A screw is blown down to the robot's nose and must be caught on the bit's axis, held upright, then let through when the bit pushes. Two equal jaws, facing each other, do this. Design the jaw.

Datum: bit axis and the nose's underside.

- Screw: M3 x 8, head 5.6 mm across. It arrives through a 6.2 mm bore; the bit is 4 mm thick.
- The jaw swings in a slot 10.3 mm wide, on a 2 mm pin 9.6 mm out and 5.5 mm up. The slot ends 23 mm up. The nose's core face is 5.5 mm out.
- A spring, 4.8 mm in diameter, sits 16 mm up. It presses outward with 10 N when its outer end is 12.5 mm out.
- The work surface lies 17 mm below the underside. The jaw must not touch it, open or closed.
- On one side of the jaws, the nose reaches down to the work with a toe, 6 mm thick and in line with the parting face. Its near face slopes from 8 mm off the axis at the underside, where it has a 2.2 mm radius, to 4 mm at the work. The jaws must clear it.

Millions of steel screws a year pass through; 400 jaws are needed.

Every screw scrapes past this part, so it is O1 tool steel, milled on its side and hardened last.

It is a lever. The spring acts 10.5 mm above the pin and gives 105 N mm, which closes the tip. A shoulder then stops on the nose's underside, so the closed position doesn't depend on the other jaw; 0.1 mm stays between them.

Each jaw holds half of a cup, cut from the parting face. It starts at 6.2 mm like the bore, narrows in a cone of 20 degrees a side and ends in a 3.2 mm throat. The head rests in the cone, and the shank ends about 0.2 mm inside the tip, guided to its point.

The tip is 14 mm below the underside. That leaves 3 mm above the work, because the tip dips about 1.6 mm as it swings 12 degrees. It tapers to 6 mm wide to reach between features and to clear the nose's toe, which a tip 10 mm wide would hit. A 1 mm deep pocket keeps the spring in place.

The model, in FreeCAD:

```python
"""Jaw. Origin: on the bit's axis, level with the closed jaw's tip; y points outward, z up. The nose's underside is at z = 14."""

import math

import FreeCAD as App
import Part
from FreeCAD import Vector

RIGHT = Vector(1, 0, 0)
BACK = Vector(0, 1, 0)
SIDES = (-1, 1)

NOSE_BOTTOM = 14
FEED_BORE = 6
JAW_HALF = 5
JAW_PIVOT = (9.6, 19.5)
JAW_SLOT = 5.5
JAW_TAIL = 11.5
JAW_SPRING_Z = 30
JAW_SPRING_Y, JAW_PIN_D = (JAW_SLOT - 1.5, JAW_TAIL + 1), 2
JAW_SPRING_OUTER = 4.8  # 10 N as fitted


def outline(x, points):
    """A face at x through corners (y, z), or (y, z, radius) where they are rounded."""
    corners = [Vector(x, p[0], p[1]) for p in points]
    stops = []
    for i, p in enumerate(points):
        corner = corners[i]
        if len(p) < 3:
            stops.append((corner,))
            continue
        radius = p[2]
        before = (corners[i - 1] - corner).normalize()
        after = (corners[(i + 1) % len(corners)] - corner).normalize()
        half = before.getAngle(after) / 2
        reach = radius / math.tan(half)
        middle = corner + (before + after).normalize() * (radius / math.sin(half) - radius)
        stops.append((corner + before * reach, middle, corner + after * reach))
    edges = []
    for i, stop in enumerate(stops):
        if len(stop) == 3:
            edges.append(Part.Arc(*stop).toShape())
        edges.append(Part.LineSegment(stop[-1], stops[(i + 1) % len(stops)][0]).toShape())
    return Part.Face(Part.Wire(edges))


JAW_THROAT, JAW_MOUTH, JAW_SEAT, JAW_CONE, JAW_TAPER, JAW_PART = 3.2, FEED_BORE + 0.2, 9, 20, 9, 0.05  # the head of an M3 screw rests in the cone
CONE_BOTTOM = JAW_SEAT - (JAW_MOUTH - JAW_THROAT) / 2 / math.tan(math.radians(JAW_CONE))

# it closes with its shoulder on the nose's underside, just short of the other jaw
profile = outline(-JAW_HALF, [(JAW_PART, 0), (3.5, 0), (14, 17, 4), (14, 34), (JAW_TAIL, 34), (JAW_TAIL, 24, 2.2), (7.2, 22, 1), (7.2, NOSE_BOTTOM, 1.6), (JAW_PART, NOSE_BOTTOM)])
part = profile.extrude(RIGHT * (2 * JAW_HALF))

for s in SIDES:
    taper = Part.makePolygon([Vector(s * 3, 0, 0), Vector(s * JAW_HALF, 0, 0), Vector(s * JAW_HALF, 0, JAW_TAPER), Vector(s * 3, 0, 0)])
    part = part.cut(Part.Face(taper).extrude(BACK * 14))

part = part.cut(Part.makeCylinder(JAW_THROAT / 2, CONE_BOTTOM))
part = part.cut(Part.makeCone(JAW_THROAT / 2, JAW_MOUTH / 2, JAW_SEAT - CONE_BOTTOM, Vector(0, 0, CONE_BOTTOM)))
part = part.cut(Part.makeCylinder(JAW_MOUTH / 2, NOSE_BOTTOM - JAW_SEAT, Vector(0, 0, JAW_SEAT)))

part = part.cut(Part.makeCylinder((JAW_PIN_D + 0.1) / 2, 2 * JAW_HALF, Vector(-JAW_HALF, *JAW_PIVOT), RIGHT))  # the spring takes up this play
part = part.cut(Part.makeCylinder((JAW_SPRING_OUTER + 0.4) / 2, JAW_SPRING_Y[1] - JAW_TAIL, Vector(0, JAW_TAIL, JAW_SPRING_Z), BACK))

result = part
Part.show(result)
```
